Four identical non-return flaps go into each pool robot, 240,000 a year. Two lie on top of the inlet and open to 60° with the flow. Two hang under the robot's floor and open to 25° to let it drain.

Each closes an opening of 58 x 28 mm in a flat panel 3 mm thick. Three 3.4 mm holes hold it, 22 mm apart, in a row parallel to the long side and 20 mm from the opening's centre. The flat face ends 26 mm from that centre on the side of the holes and 18 mm on the other. The next opening is 70 mm away along the row. Under the floor there are 18 mm to the ground, and above it 8 mm to the filter basket.

When the pump runs, 3 kPa of suction pulls the drain flaps against their openings. They must open under the weight of a little water, fit without tools, and last in chlorine.

Hinge, seal and fastening can be one piece if the material is soft enough, so the flap is pressed in silicone.

A 1 mm sheet lies on the panel and laps the opening by 2.5 mm at the sides and 3 mm at the free edge. Alone it would be sucked through: 3 kPa on 58 x 28 mm is 5 N. A bevelled pad thickens it to 3.6 mm over the opening. A 3 mm bar stiffens the row of pegs. Between bar and pad, 2 mm of the thin sheet stays free, and that strip is the hinge.

Three pegs with 4.6 mm heads are pulled through the 3.4 mm holes and spring out behind the panel. They strip out of the mould the same way, without slides. A peg that ended at its head couldn't be pulled in: the head jams in the mouth of its hole when its tip is 1 mm deep, 2 mm short of the panel's back, and a soft peg pushed from the front bulges and sticks. So each head narrows to a neck of 2.2 mm and runs on as a tail 3 mm thick, and when the head meets its hole, 8 mm of tail stand out behind the panel to pull by. To stretch the head until it is 3.4 mm thick takes some 17 N in silicone of about 2 MPa. The neck, 3.8 mm² at 8 MPa, holds about 30 N; the first flaps moulded must show that it outlasts the pull. Once the peg is in, a harder pull tears the tail off at the neck, and about 3 mm of peg are left behind the panel. A tail left on would end 12.6 mm behind it. Above the floor there are only 8 mm, so the tail could be caught under the basket and hold it off its seat. All twelve tails are therefore torn off and taken away before the basket goes in. The outline, 63 x 41 mm, leaves 7 mm to the next flap.

The model, in OpenSCAD:

```openscad
// Flap.

$fn = 96;

HULL = 3.0;
// an opening under a flap, and the flap's pegs
PORT_W = 58;
PORT_L = 28;
PEG_Y = -20;
PEGS = [-22, 0, 22];

// A block with rounded corners from z0 to z1, narrowing by the draft.
module prism(w, l, r, y, z0, z1, draft = 0) {
    h = z1 - z0;
    hull()
        for (i = [-1, 1], j = [-1, 1])
            translate([i * (w / 2 - r), y + j * (l / 2 - r), z0])
                cylinder(h = h, r1 = r, r2 = r - h * tan(draft));
}

module peg() {
    rotate_extrude()
        polygon([
            [0, 1],
            [1.7, 1],
            [1.7, -HULL],
            [2.3, -HULL],
            [2.3, -HULL - 0.5],
            [1.1, -HULL - 2.6],
            [1.5, -HULL - 3.3],
            [1.5, -HULL - 12.6],
            [0, -HULL - 12.6]
        ]);
}

// Built on the face that it seals, over the middle of its opening.
module flap() {
    union() {
        prism(PORT_W + 5, PORT_L + 13, 3, -3.5, 0, 1);
        prism(PORT_W - 2, 6, 2, PEG_Y, 0.5, 3);
        prism(PORT_W + 3, PORT_L + 3, 3, 0.5, 0.9, 3.6, 30); // stiff enough not to be pushed through the opening

        // each with a tail to pull it in by, which is then torn off at the neck
        for (x = PEGS)
            translate([x, PEG_Y, 0])
                peg();
    }
}

flap();
```
